In a hub motor the wound stator stands still on a fixed axle. This part holds it there, and holds a brake as well. Distances are from the stator's middle, outboard positive.
- Stator: 56 mm bore, 28 mm long, bonded on.
- Axle: knurled seat of 25.05 mm from −15 to −3.5, ending at a 29 mm collar at −15.
- Brake: its flange lies at −15, with four M4 threads, 3.5 mm deep, on a 40 mm circle. The screws can only come from the outboard side.
- Motor wires leave the axle through an 8 mm port at +5 and pass outward over this part. The brake's 1.5 mm lead must get through to the inboard side, 20 mm from the axis.
- Torque: 20 N·m peak from the motor, 8 N·m from the brake.
- 240 a year; the hub may reach 80 °C.

The part is a thick disc with a rim, turned from 6061 bar and drilled. Aluminium also carries the stator's heat to the axle.

The web is 12.5 mm thick, from −15 to −2.5. That gives the press seat its length, and an M4 × 16 screw through it enters the brake's thread by exactly 3.5 mm. The bore is 25 mm, so the knurled seat is 0.05 mm tight.

The rim is 55.95 mm across and reaches to +3, under 17 mm of the stator. The motor's peak torque then shears the bond by only 0.24 MPa. A lip of 59 mm at the inboard end stops the stator in its place.

Outboard, the web is sunk inside a 48 mm recess. The four screw heads lie in it below the rim, and the wires pass over them. Besides the four 4.5 mm screw holes, a 5 mm hole on the same circle takes the brake's lead.

CAD program (CadQuery, mm):

```python
"""Stator carrier."""

import cadquery as cq

CLEAR = {2: 2.2, 3: 3.4, 4: 4.5, 5: 5.5, 6: 6.6, 8: 9}
LEAD_IN = 0.5
SLIP = 0.05  # play of a pilot, off the shaft
BRAKE_BOLTS = 40
BRAKE_LEAD_HOLE = 5
STACK = 28
STATOR_BORE = 56
CARRIER_Z, CARRIER_CUP, CARRIER_WEB_Z = (-15, 3), 48, -2.5
AXLE_SEAT = 25

CARRIER_PROFILE = [
    (AXLE_SEAT / 2, CARRIER_Z[0] + LEAD_IN),
    (AXLE_SEAT / 2 + LEAD_IN, CARRIER_Z[0]),
    (STATOR_BORE / 2 + 1.5, CARRIER_Z[0]),
    (STATOR_BORE / 2 + 1.5, -STACK / 2),
    ((STATOR_BORE - SLIP) / 2, -STACK / 2),
    ((STATOR_BORE - SLIP) / 2, CARRIER_Z[1] - LEAD_IN),
    ((STATOR_BORE - SLIP) / 2 - LEAD_IN, CARRIER_Z[1]),
    (CARRIER_CUP / 2, CARRIER_Z[1]),
    (CARRIER_CUP / 2, CARRIER_WEB_Z),
    (AXLE_SEAT / 2, CARRIER_WEB_Z),
]
BRAKE_LEAD = (0, BRAKE_BOLTS / 2)

carrier = (
    cq.Workplane("XZ")
    .polyline(CARRIER_PROFILE)
    .close()
    .revolve(360, (0, 0), (0, 1))
    .copyWorkplane(cq.Workplane("XY", origin=(0, 0, CARRIER_Z[1])))
    .polarArray(BRAKE_BOLTS / 2, 45, 360, 4)
    .hole(CLEAR[4])
    .pushPoints([BRAKE_LEAD])
    .hole(BRAKE_LEAD_HOLE)
)

result = carrier
```
